A cover is wanted for the bearing eyes of a robot's levelling rods, four to an arm and 1,600 a year, to keep cardboard dust out. The eye's face is about 61 mm across, with a 42 mm bore in which the outer bearing lies 2 mm below the face and four M3 threads on a 50 mm circle. A pin head, 26 mm across, stands 1 mm above that face and turns relative to the cover. The outer ring is pressed in, but should be unable to creep out, and the cover mustn't squeeze it.

I turn a disc of 6061, 59 mm across, so that it stays just inside the eye's edge. It is 7 mm thick, with 0.8 mm off its outer rim.

A spigot of 41.88 mm centres it in the bore. The spigot reaches in 1.9 mm of the 2 mm available: the remaining 0.1 mm keeps the cap from pressing on the bearing, yet the outer ring can go no further if it creeps. The drawings must hold that gap. The bore is 26 mm deep for two 12 mm bearings, and general tolerances, ±0.2 mm on that depth and ±0.1 mm on the spigot's reach, could turn the gap into 0.2 mm of squeeze. So the reach is to be 1.9 +0/−0.05 mm, and the bore's depth 26 +0.1/−0 mm. Inside, a recess 36 mm across goes 3 mm above the eye's face. That leaves 2 mm over the turning pin head, and 4 mm of metal in the middle.

The four M3 screws are countersunk, so nothing stands out to catch dust or sleeves. A moulded cap would be cheaper apiece, but 1,600 a year is little to set against a mould.

The model, in CadQuery:

```python
"""Rod cap."""

import cadquery as cq

LEAD_IN = 0.5
PLAY = 0.03  # the spigot's radius is twice this below the bore's
CLEAR = {3: 3.4, 4: 4.5, 5: 5.5, 6: 6.6, 8: 9, 10: 11, 12: 13.5}
SUNK_HEAD = {3: 6.72, 4: 8.96, 8: 17.92}  # ISO 10642

ROD_BEARING = (20, 42, 12)
CAP_T, ROD_CAP_D = 7, 59


def cap_section(d, bore, recess, reach=1.9):
    """A cap whose spigot enters a bearing's seat, and stops 0.1 short of its outer ring."""
    r = bore / 2 - 2 * PLAY
    return [
        (0, recess),
        (r - 3, recess),
        (r - 3, -reach),
        (r - LEAD_IN, -reach),
        (r, LEAD_IN - reach),
        (r, 0),
        (d / 2, 0),
        (d / 2, CAP_T - 0.8),
        (d / 2 - 0.8, CAP_T),
        (0, CAP_T),
    ]


cap = (
    cq.Workplane("XZ")
    .polyline(cap_section(ROD_CAP_D, ROD_BEARING[1], 3))
    .close()
    .revolve(360, (0, 0), (0, 1))
    .faces(">Z")
    .workplane(origin=(0, 0, CAP_T))
    .polarArray(50 / 2, 45, 360, 4)
    .cskHole(CLEAR[3], SUNK_HEAD[3], 90)
)

result = cap
```
